**Purpose:** the pivot eye at the end of each side frame of a robot's welded arm. The forearm turns between the two eyes.

**Interfaces**, from the pivot axis and the eye's inner face:
- Inner faces are 260 mm apart. A flanged bush, 24 mm outside and 18 mm deep, is pressed in from there for a 20 mm pin. Both bores must line up.
- The pin ends 35 mm out. An angle sensor sits on the outer face, 1 mm beyond the pin's end, on two M4 screws 28 mm behind the axis and 24 mm apart.
- Two chords, each 30 wide and 20 high, end 40 mm behind the axis, flush with the inner face. One spans 20 mm below the axis up to it, the other 0.5 to 20.5 mm above.

**Load:** about 3.2 kN on each eye, swinging through 87 degrees, outdoors.

**Number:** 80 a year.

Two hollow chords have to end in a solid bearing seat. I use a block of 6061-T6 bar, the simplest shape that does both: 64 mm long, 44 high and 36 thick.

The height covers both chord ends, which span 40.5 mm, with a small ledge above and below for the weld. The thickness brings the outer face 1 mm past the pin's end, where the sensor needs it. The back face lies 28 mm from the edge of the bore, which keeps the weld away from the seat.

The 24 mm bore goes right through. It is reamed after welding, both eyes in one line, because welding would pull finished bores out of true. The thinnest wall is 10 mm and the bush bears on only 18 mm of the bore's length, so tearing out sees only 3,200 / (2 × 10 × 18) = 8.9 MPa.

Two M4 threads, 10 mm deep, take the sensor. Both eyes get them, so there is one piece for left and right.

CAD program (build123d, mm):

```python
"""Elbow eye. The origin lies on the pivot axis, midway through the thickness: the inner face is at z = -18, the sensor's face at z = 18, and the chords meet the face at x = -40."""

from build123d import *

PIVOT_BUSH = 24
EYE, EYE_BACK = (64, 44, 36), 40
SENSOR_SCREWS = [(-28, -12), (-28, 12)]
PITCH = {3: 0.5, 4: 0.7, 5: 0.8, 6: 1, 8: 1.25, 10: 1.5, 12: 1.75, 16: 2}
Z = Vector(0, 0, 1)
CUT = Mode.SUBTRACT
STANDING = (Align.CENTER, Align.CENTER, Align.MIN)


def at(point, z=Z, x=None):
    """The place at a point, with the piece's z and x along the given ways."""
    return Plane(origin=Vector(point), z_dir=z, x_dir=x).location


def block(xs, ys, zs, mode=Mode.ADD):
    with Locations((sum(xs) / 2, sum(ys) / 2, sum(zs) / 2)):
        Box(abs(xs[1] - xs[0]), abs(ys[1] - ys[0]), abs(zs[1] - zs[0]), mode=mode)


def holes(d, points, way, depth):
    with Locations(*[at(p, way) for p in points]):
        Cylinder(d / 2, depth, align=STANDING, mode=CUT)


def tapped(m, points, way, depth):
    """Blind threads, with the tap drill three pitches deeper."""
    holes(m, points, way, depth)
    holes(m - PITCH[m], points, way, depth + 3 * PITCH[m])


with BuildPart() as eye:
    block((-EYE_BACK, EYE[0] - EYE_BACK), (-EYE[1] / 2, EYE[1] / 2), (-EYE[2] / 2, EYE[2] / 2))
    holes(PIVOT_BUSH, [(0, 0, -EYE[2] / 2)], Z, EYE[2])
    tapped(4, [(*p, EYE[2] / 2) for p in SENSOR_SCREWS], -Z, 10)

result = eye.part
```
